Please design the front cover of a battery case, 438 wide and 132.5 high. It lets battery gas out and keeps fingers out. It hides the case's front screws, so it must come off by hand. Measure from the centre of the case's front plane, x to the right as seen from the front.

A steel plate lies 1.2 to 2.4 behind that plane; allow 0.2 more for paint. It has windows 12.6 wide at x −166, −61, 80 and 151, reaching from 51.3 to 55.3 above the centre and the same below. Screw heads stand 2.8 proud at x −122, 0 and 122, z ±59.25. The rack door closes 38 ahead of the plane.

A badge of up to 40 × 18 sits at x −181.5, z 0. People will push against the cover. It must not feed a fire. Rooms reach 40 °C. Yearly need: 4,000.

Slats, clips and supports in one piece suit a moulding, and 4,000 a year pay for the mould. The material is flame-retardant ABS, moulded in colour, with 2.5 walls. At 25 deep it stays 13 short of the door.

Sixteen slots, 4 wide at 7.6 pitch, pass gas but no finger. They stop round a flat land of 41 × 18.8 for the badge. Upright ribs, 1.5 thick and every 35.2, tie the slats together. Three props on each rib end 0.3 short of the steel plate, so a push goes into the plate and the slats hardly bend.

Eight hooks snap into the windows. Each is 1.6 thick and 25.1 long to its 0.8 barb, so snapping in strains it by 1.5 × 1.6 × 0.8 / 25.1² = 0.3%. The barb's back is sloped and lets go at a firm pull. The barbs lie under the outermost slots, through which the mould's steel forms them without slides.

The model, in build123d:

```python
"""Pack bezel. The origin is the centre of the case's front plane; y is up, which the brief calls z, and z points forward, out of the case."""

import math
from collections import namedtuple
from build123d import *

def grid(xs, ys):
    return tuple((x, y) for x in xs for y in ys)


WIDTH = 438
BEZEL_DEPTH = 25
Case = namedtuple("Case", "h t rim inset tall lugs row rack slots")
MODULE = Case(86.5, 1.0, 4, 6.25, 45, (-195.5, -76.5, 25.5, 154.5), 14, 76.2, 10)  # IEC 60297 bay of 2U
PACK = Case(132.5, 1.2, 7, 7, 66.5, (-204, -59, 204), 20, 120.65, 16)  # IEC 60297 bay of 3U
PLATE_T = 1.2  # the steel plate behind the cover
PAINT_PLAY = 0.2  # where painted sheets are stacked
WALL, DRAFT, EDGE_R = 2.5, 1, 3
CORNER_R, ROOT_R = 1.25, 0.8  # inside the mouldings
SLAT_PITCH, SLAT_GAP, SLAT_MARGIN = 7.6, 4, 7
RIB_PITCH, RIB_T = 35.2, 1.5
RIB_H, RIB_DRAFT, SLAT_DEPTH = 7.5, 0.6, 4.2
PROPS, PROP_PITCH, PROP_W, PROP_PLAY = {MODULE: 1, PACK: 3}, 4 * SLAT_PITCH, 10, 0.3  # on each rib
BADGE, BADGE_X = (41, 18.8), 37.5
PACK_HOOKS = (-166, -61, 80, 151)
HOOK_W, HOOK_T, HOOK_BARB, HOOK_LAND, HOOK_TIP, HOOK_LEAN = 12, 1.6, 0.8, 0.5, 3.5, 0.3
HOOK_RAMP = 0.5  # the barb's back takes up the tolerances, and lets go at a firm pull


def spaced(count, pitch):
    return [(k - (count - 1) / 2) * pitch for k in range(count)]


def inside_edges(builder):
    return builder.edges().filter_by(lambda edge: edge.is_interior)


def slot_edge(case):
    """The hooks stand at the inner edge of a bezel's top and bottom slots, and lean outward by their draft."""
    return spaced(case.slots, SLAT_PITCH)[-1] - SLAT_GAP / 2


def hook_line(case):
    return slot_edge(case) + HOOK_LEAN


def hook_catch(case):
    return -case.t - PLATE_T - PAINT_PLAY


def fascia(wide, high, ribs=()):
    """A moulded shell, open at the back, with upright ribs behind its face."""
    with BuildPart() as skin:
        with BuildSketch():
            Rectangle(wide, high)
        extrude(amount=BEZEL_DEPTH, taper=DRAFT)
        fillet(skin.edges().filter_by_position(Axis.Z, 1, BEZEL_DEPTH + 1), EDGE_R)
        with BuildSketch():
            Rectangle(wide - 2 * WALL, high - 2 * WALL)
        extrude(amount=BEZEL_DEPTH - WALL, taper=DRAFT, mode=Mode.SUBTRACT)
        if ribs:
            with BuildSketch(Plane.XZ), Locations(*grid(ribs, (BEZEL_DEPTH - WALL,))):
                Trapezoid(RIB_T, RIB_H, 90 - RIB_DRAFT, rotation=180, align=(Align.CENTER, Align.MIN))
            extrude(amount=(high - WALL) / 2, both=True)
        fillet(inside_edges(skin), ROOT_R if ribs else CORNER_R)
    return skin.part


def snap_arm(case):
    """Its barb catches behind the front plate, and is moulded through a slot"""
    root, catch, edge, line = BEZEL_DEPTH - WALL, hook_catch(case), slot_edge(case), hook_line(case)
    with BuildPart() as arm:
        with BuildSketch(Plane.YZ) as section:
            Polygon((edge, root), (edge - HOOK_T, root), (line - HOOK_T, catch - HOOK_TIP), (line - HOOK_LAND, catch - HOOK_TIP),
                    (line + HOOK_BARB, catch - HOOK_RAMP - HOOK_LAND), (line + HOOK_BARB, catch - HOOK_RAMP), (line, catch), align=None)
            with Locations((edge, root)):  # its foot lies in the slat
                Rectangle(HOOK_T + 2 * ROOT_R, ROOT_R, align=(Align.MAX, Align.MIN))
            fillet(section.vertices().sort_by_distance((edge - HOOK_T, root))[0], ROOT_R)
        extrude(amount=HOOK_W / 2, both=True)
        with BuildSketch(Plane.YX.offset(-root)):
            Rectangle(2 * case.h, HOOK_W)
        extrude(amount=2 * root, taper=DRAFT, mode=Mode.INTERSECT)
    return arm.part


def bezel_slots(case, wide):
    """The room between the slats; it ends in the ribs with round corners."""
    with BuildPart() as slots:
        with BuildSketch(Plane.XY.offset(BEZEL_DEPTH)) as pattern:
            with GridLocations(0, SLAT_PITCH, 1, case.slots):
                Rectangle(wide - 2 * SLAT_MARGIN, SLAT_GAP)
            with Locations((BADGE_X - wide / 2, 0)):  # land for the badge
                Rectangle(*BADGE, mode=Mode.SUBTRACT)
            fillet(pattern.vertices(), CORNER_R)
        extrude(amount=-SLAT_DEPTH)
        fillet(slots.edges().group_by(Axis.Z)[0], ROOT_R)
    return slots.part


case = PACK
wide = WIDTH
hooks = PACK_HOOKS

arm, crest = snap_arm(case), BEZEL_DEPTH - WALL - RIB_H
ribs = [k * RIB_PITCH - wide / 2 for k in range(1, int((wide - SLAT_MARGIN) / RIB_PITCH) + 1)]
with BuildPart() as grille:
    add(fascia(wide, case.h, ribs))
    with BuildSketch(-Plane.XY.offset(crest)), Locations(*grid(ribs, spaced(PROPS[case], PROP_PITCH))):
        Rectangle(RIB_T - 2 * RIB_H * math.tan(math.radians(RIB_DRAFT)), PROP_W)
    extrude(amount=crest + case.t - PROP_PLAY, taper=RIB_DRAFT)  # props pass a push on to the front plate
    add(bezel_slots(case, wide), mode=Mode.SUBTRACT)
    with Locations(*[(x, 0) for x in hooks]), PolarLocations(0, 2):
        add(arm)

result = grille.part
```
